A servo's gear train needs a lid that also holds the upper shaft ends and mounts the servo. Datum: middle of the servo's base, z up; shafts at y = 0.

1. Joint at z = 24.8 on a 40 × 20 mm case, corners R1.3. The case's lip is 37.5 × 17.58 mm and 1 mm high, with 5.8 mm cut off each corner and 1.02 mm notches at x = -0.6.
2. Four 2 mm thread-forming screws on 35.4 × 15 reach z = 31.3.
3. Bearing 10 × 3 mm at x = 10, underside z = 35.9, 131 N. A 6 mm shaft passes out; its horn spline starts at z = 40.
4. Two bushes, 4.54 × 1.65 mm, at x = -0.6 and -9.15, faces at z = 35.45, 110 N. A 14.2 mm wheel turns at x = -0.6 up to z = 35.2.
5. A 16.9 mm wheel turns at x = 10 up to z = 32.7. Its lug, 7.4 mm long from the axis, 2 wide and 2.1 high, must stop 95° either side of +x under 1.08 N m.
6. Tray face at z = 28.1, grommet holes 4.4 mm on 48 × 10.
7. 50,000 yearly.

Seats, stops and mounting lugs all have to keep their places relative to the shafts, so they belong in one moulding. I use PA6-GF30 with 1.2 mm walls, parted at the lugs' upper face. One core forms every seat, so the axes can't shift against each other.

The bearing seat is 9.98 mm and the bush seats are 4.5 mm, both light presses. At 110 N a bush puts about 19 MPa on the nylon. Two keys inside the walls fit the lip's notches with 0.01 mm a side and fix the cover lengthwise. Moulding doesn't give that at the first shot, so the moulds must be tuned until the axes lie within 0.02 mm.

The stops are solid blocks, 2.2 mm thick, set to meet the lug flat: 170 N on 3.8 mm² is 45 MPa. An edge contact would dent.

Screw pilots are 1.7 mm and 7.3 mm deep, which gives about 6 mm of thread. The lugs are 2.4 mm thick with a centre rib, and their holes are slotted to the ends for the grommets. A boss closes round the shaft with about 0.15 mm a side. It ends at z = 39.8, 0.2 mm below the start of the spline. With a raised ring on it, up to z = 40.2, a horn pushed right down would be clamped against the cover. The boss is 0.65 mm thick over the relief for the bearing's inner ring, where nothing bears on it.

The part in build123d (millimetres):

```python
"""Top cover."""

import math
from collections import namedtuple
from build123d import *

LENGTH, WIDTH, HEIGHT = 40, 20, 38.1
UPPER_SEAM = 24.8
CORNER_R, EDGE_R = 1.3, 0.5
WALL = 1.2
ROOT_R = 0.3
DRAFT = 0.5
LEAD_IN = 0.3  # chamfer at seats and spigots
SLIP, END_PLAY = 0.05, 0.15  # play a side of loose pilots, and of the gears between two mouldings
SCREW_GRID = (35.4, 15)
SCREW_PILOT_D = 1.7
SCREW_BOSS_D = 4
Gear = namedtuple("Gear", "module teeth shift thinning")
MOTOR_PINION, WHEEL_1 = Gear(0.3, 9, 0.4, 0.015), Gear(0.3, 42, -0.4, 0.045)
PINION_1 = Gear(0.3, 11, 0.4, 0.015)
PINION_2, WHEEL_3 = PINION_1, Gear(0.3, 46, -0.4, 0.035)
PINION_3, OUTPUT_WHEEL = Gear(0.4, 12, 0.4, 0.015), Gear(0.4, 41, -0.4, 0.025)


def centres(pinion, wheel):
    return pinion.module * (pinion.teeth + wheel.teeth) / 2


OUTPUT_X = 10
CENTRE_X = OUTPUT_X - centres(PINION_3, OUTPUT_WHEEL)
SECOND_X = CENTRE_X - centres(PINION_2, WHEEL_3)
MOTOR_X = CENTRE_X - centres(MOTOR_PINION, WHEEL_1)
BORE_CHAMFER = 0.1
BUSH_SEAT_D = 4.5
BUSH_L = 1.65
BUSH_PROUD = 0.1
BUSH_BOSS_D = 6.7
WELL_D, WELL_DEPTH = 2.4, 0.2  # lets the journal of pinion 3 run the whole length of its bush
DECK_BUSH_Z = 25.5  # the face that gear 1 lies on
STUB_PROUD = 0.1
WHEEL_1_T, WHEEL_2_T, WHEEL_3_T, OUTPUT_WHEEL_T, WHEEL_GAP = 1, 1.5, 2.2, 4, 0.3
WHEEL_1_Z = DECK_BUSH_Z + STUB_PROUD
WHEEL_2_Z = WHEEL_1_Z + WHEEL_1_T + WHEEL_GAP
PINION_3_Z = WHEEL_2_Z + WHEEL_2_T + WHEEL_GAP
WHEEL_3_Z = PINION_3_Z + OUTPUT_WHEEL_T + WHEEL_GAP
PINION_TOP = WHEEL_3_Z + WHEEL_3_T + STUB_PROUD
COVER_BUSH_Z = PINION_TOP + END_PLAY
OUTPUT_Z = 27
BEARING_D = 10
BEARING_W = 3
UPPER_BEARING_Z = 35.9
RING_T = 0.5
RING_PRESS = 0.02
RING_RELIEF = 0.25
STOP_ANGLE = 95
STOP_LUG_W = 2
STOP_BLOCK_T = 2.2
HUB_H = PINION_3_Z - OUTPUT_Z
OUTPUT_WHEEL_TOP = HUB_H + OUTPUT_WHEEL_T
RING_RELIEF_D = BEARING_D - 2 * RING_T
SHOULDER_LINE = [(-20, 33.4), (-1.8, 37.2), (15.8, 37.2), (20, 35)]
LABEL_PAD = [(-16.9, 33.3), (-14.2, HEIGHT), (-1.5, HEIGHT), (-0.7, 36.4), (-0.7, 33.3)]
OUTPUT_PAD = [(-0.6, 34.8), (-0.6, 36.4), (0, HEIGHT), (17.4, HEIGHT), (19.1, 34.8)]
PAD_W, PAD_DRAFT, BRIDGE_W = 16, 3, 5.6
PAD_ROOMS = [[(-16, 32.4), (-13.5, HEIGHT - WALL), (-2.6, HEIGHT - WALL), (-2.1, 32.4)],
             [(0.8, 33.6), (1.2, HEIGHT - WALL), (6, HEIGHT - WALL), (6.4, 33.6)]]
BOSS_FOOT_D, BOSS_TOP_D, BOSS_Z = 13.9, 11.2, 39.8  # ends 0.2 below the horn spline
BOSS_HOLE_D, BOSS_EDGE_R = 6.3, 0.3
LABEL_X, LABEL_L, LABEL_W, LABEL_R, LABEL_T = -7.6, 10, 13, 0.8, 0.1
LUG_SPAN, LUG_W, LUG_Z, LUG_T, LUG_R, LUG_EDGE_R = 55, 18, 28.1, 2.4, 1, 0.3
LUG_GRID, LUG_HOLE_D, LUG_SLOT = (48, 10), 4.4, 2.6  # standard servo tray: four grommets on 48 x 10
LUG_RIB_SPAN, LUG_RIB_W, LUG_RIB_H = 49.6, 1.6, 0.8
COVER_PILOT_L = 7.3
LUG_TOP = LUG_Z + LUG_T
LIP_T = 0.8
KEY_W = 1
UP = (Align.CENTER, Align.CENTER, Align.MIN)
SCREW_SPOTS = [(i * SCREW_GRID[0] / 2, j * SCREW_GRID[1] / 2) for i in (-1, 1) for j in (-1, 1)]
KEY_SPOTS = [(CENTRE_X, j * (WIDTH / 2 - WALL)) for j in (-1, 1)]
AXIS, OUTPUT_AXIS, CENTRE_AXIS, SECOND_AXIS, MOTOR_AXIS = ([(x, 0)] for x in (0, OUTPUT_X, CENTRE_X, SECOND_X, MOTOR_X))


def level(z):
    return Plane.XY.offset(z)


def lean(height, angle=DRAFT):
    return height * math.tan(math.radians(angle))


def peg(spots, d, root, end, draft=DRAFT, mode=Mode.ADD):
    """Round bosses, d across at the height root and drafted toward the height end."""
    height = abs(end - root)
    with Locations(*[Location((x, y, root), (0 if end > root else 180, 0, 0)) for x, y in spots]):
        if draft:
            Cone(d / 2, d / 2 - lean(height, draft), height, align=UP, mode=mode)
        else:
            Cylinder(d / 2, height, align=UP, mode=mode)


def socket(spots, d, mouth, floor, draft=0, lead_in=0):
    """Holes, d across at the height mouth, with a chamfer there."""
    peg(spots, d, mouth, floor, draft, Mode.SUBTRACT)
    if lead_in:
        depth = math.copysign(lead_in + 0.1, floor - mouth)
        peg(spots, d + 2 * lead_in, mouth, mouth + depth, 45, Mode.SUBTRACT)


def polar(r, degrees):
    return Vector(r, 0).rotate(Axis.Z, degrees)


def side_view(points):
    """A polygon of (x, z) points in the middle plane."""
    with BuildSketch(Plane.XZ) as outline:
        Polygon(*points, align=None)
    return outline.sketch


def cover_shoulders(inset=0):
    """The top cover's box under its sloping shoulders; with an inset, the room in it."""
    (left, _), (right, _) = SHOULDER_LINE[0], SHOULDER_LINE[-1]
    with BuildPart() as box:
        if inset:
            with BuildSketch(level(UPPER_SEAM)):
                Rectangle(LENGTH - 2 * inset, WIDTH - 2 * inset)
            extrude(amount=HEIGHT - UPPER_SEAM, taper=DRAFT)
        else:
            with BuildSketch(level(LUG_TOP)) as plan:
                RectangleRounded(LENGTH, WIDTH, CORNER_R)
            extrude(plan.sketch, HEIGHT - LUG_TOP, taper=DRAFT)
            extrude(plan.sketch, UPPER_SEAM - LUG_TOP, taper=DRAFT)
        roof = [(x, z - inset) for x, z in SHOULDER_LINE]
        sky = [(left - 1, roof[0][1]), *roof, (right + 1, roof[-1][1]), (right + 1, HEIGHT + 1), (left - 1, HEIGHT + 1)]
        extrude(side_view(sky), WIDTH, both=True, mode=Mode.SUBTRACT)
        tops = [face for face in box.faces() if face.normal_at().Z > 0.5]
        fillet([edge for edge in box.edges() if sum(edge in face.edges() for face in tops) == 1], EDGE_R)
    return box.part


def cover_pad(points, width, radius):
    """A raised pad of the top cover, or the room under it, with drafted flanks."""
    foot = min(z for _, z in points)
    with BuildPart() as pad:
        extrude(side_view(points), WIDTH, both=True)
        with BuildSketch(Plane.YZ):
            with Locations((0, foot)):
                Trapezoid(width + 2 * lean(HEIGHT - foot, PAD_DRAFT), HEIGHT - foot, 90 - PAD_DRAFT, align=(Align.CENTER, Align.MIN))
        extrude(amount=LENGTH, both=True, mode=Mode.INTERSECT)
        fillet([edge for edge in pad.edges() if edge.center().Z > foot + 0.01], radius)
    return pad.part


def cover_lugs():
    """The plate that forms both mounting lugs, and their centre ribs."""
    with BuildPart() as lugs:
        with BuildSketch(level(LUG_TOP)):
            RectangleRounded(LUG_SPAN, LUG_W, LUG_R)
        extrude(amount=-LUG_T, taper=1)
        fillet(lugs.edges().group_by(Axis.Z)[0], LUG_EDGE_R)
        with BuildSketch(level(LUG_TOP)):
            RectangleRounded(LUG_RIB_SPAN, LUG_RIB_W, EDGE_R)
        extrude(amount=LUG_RIB_H, taper=2)
        fillet(lugs.edges().group_by(Axis.Z)[-1], LUG_EDGE_R)
        # Grommet holes, slotted to the ends
        with BuildSketch(level(LUG_Z)):
            with GridLocations(*LUG_GRID, 2, 2):
                Circle(LUG_HOLE_D / 2)
            with GridLocations(LUG_SPAN, LUG_GRID[1], 2, 2):
                Rectangle(LUG_SPAN - LUG_GRID[0], LUG_SLOT)
        extrude(amount=LUG_T, taper=1, mode=Mode.SUBTRACT)
    return lugs.part


def cover_room():
    """The gear room, round the screw bosses, the bush bosses, the two keys and the two stop blocks."""
    block_z = OUTPUT_Z + OUTPUT_WHEEL_TOP + WHEEL_GAP
    with BuildPart() as room:
        add(cover_shoulders(WALL))
        for points in PAD_ROOMS:
            add(cover_pad(points, PAD_W - 2 * WALL, ROOT_R))
        peg(OUTPUT_AXIS, BEARING_D + 2 * WALL, UPPER_BEARING_Z, HEIGHT, -PAD_DRAFT, Mode.SUBTRACT)
        peg(SCREW_SPOTS, SCREW_BOSS_D, UPPER_SEAM, HEIGHT, -DRAFT, Mode.SUBTRACT)
        peg(CENTRE_AXIS + SECOND_AXIS, BUSH_BOSS_D, COVER_BUSH_Z + BUSH_PROUD, HEIGHT, -PAD_DRAFT, Mode.SUBTRACT)
        with BuildSketch(level(UPPER_SEAM)):
            with Locations(*KEY_SPOTS):
                Rectangle(KEY_W, 2 * LIP_T)
        extrude(amount=HEIGHT - UPPER_SEAM, taper=-DRAFT, mode=Mode.SUBTRACT)
        for side in (-1, 1):
            with BuildSketch(Plane((OUTPUT_X, 0, block_z), x_dir=polar(1, side * STOP_ANGLE), z_dir=(0, 0, 1))):
                with Locations((BEARING_D / 2 + LEAD_IN, side * (STOP_LUG_W + STOP_BLOCK_T) / 2)):
                    Rectangle(WIDTH / 2, STOP_BLOCK_T, align=(Align.MIN, Align.CENTER))
            extrude(amount=HEIGHT - block_z, taper=-DRAFT, mode=Mode.SUBTRACT)
    return room.part


def output_boss():
    """The cone round the output shaft, with its top edge blended."""
    with BuildPart() as boss:
        with Locations((OUTPUT_X, 0, HEIGHT)):
            Cone(BOSS_FOOT_D / 2, BOSS_TOP_D / 2, BOSS_Z - HEIGHT, align=UP)
        fillet(boss.edges().sort_by(Axis.Z)[-1], BOSS_EDGE_R)
    return boss.part


seat_top, bush_top = UPPER_BEARING_Z + BEARING_W, COVER_BUSH_Z + BUSH_L
with BuildPart() as cover:
    add(cover_shoulders())
    add(cover_lugs())
    fillet(cover.edges().filter_by(Axis.Y).filter_by_position(Axis.Z, LUG_Z - SLIP, LUG_Z + SLIP).filter_by_position(Axis.X, -LENGTH / 2, LENGTH / 2), ROOT_R)
    # Two raised pads, and the bridge between them that roofs the centre bush
    add(cover_pad(LABEL_PAD, PAD_W, EDGE_R))
    add(cover_pad(OUTPUT_PAD, PAD_W, EDGE_R))
    with BuildSketch(level(HEIGHT - 0.1)):
        with Locations(*CENTRE_AXIS):
            Rectangle(BRIDGE_W / 2, BRIDGE_W)
    extrude(amount=-WALL, taper=-PAD_DRAFT)
    # Output boss and label recess
    add(output_boss())
    with BuildSketch(level(HEIGHT)):
        with Locations((LABEL_X, 0)):
            RectangleRounded(LABEL_L + 0.3, LABEL_W + 0.3, LABEL_R + 0.15)
    extrude(amount=-LABEL_T, taper=PAD_DRAFT, mode=Mode.SUBTRACT)
    # Gear room, bearing seat with its inner-ring relief, bush seats and screw pilots
    add(cover_room(), mode=Mode.SUBTRACT)
    socket(OUTPUT_AXIS, BEARING_D - RING_PRESS, UPPER_BEARING_Z, seat_top, lead_in=LEAD_IN)
    socket(OUTPUT_AXIS, RING_RELIEF_D, seat_top, seat_top + RING_RELIEF, PAD_DRAFT)
    socket(OUTPUT_AXIS, BOSS_HOLE_D, seat_top, BOSS_Z, DRAFT)
    socket(CENTRE_AXIS + SECOND_AXIS, BUSH_SEAT_D, COVER_BUSH_Z + BUSH_PROUD, bush_top, lead_in=BORE_CHAMFER)
    socket(CENTRE_AXIS, WELL_D, bush_top, bush_top + WELL_DEPTH, 30)
    socket(SCREW_SPOTS, SCREW_PILOT_D, UPPER_SEAM, UPPER_SEAM + COVER_PILOT_L, lead_in=LEAD_IN)

result = cover.part
```
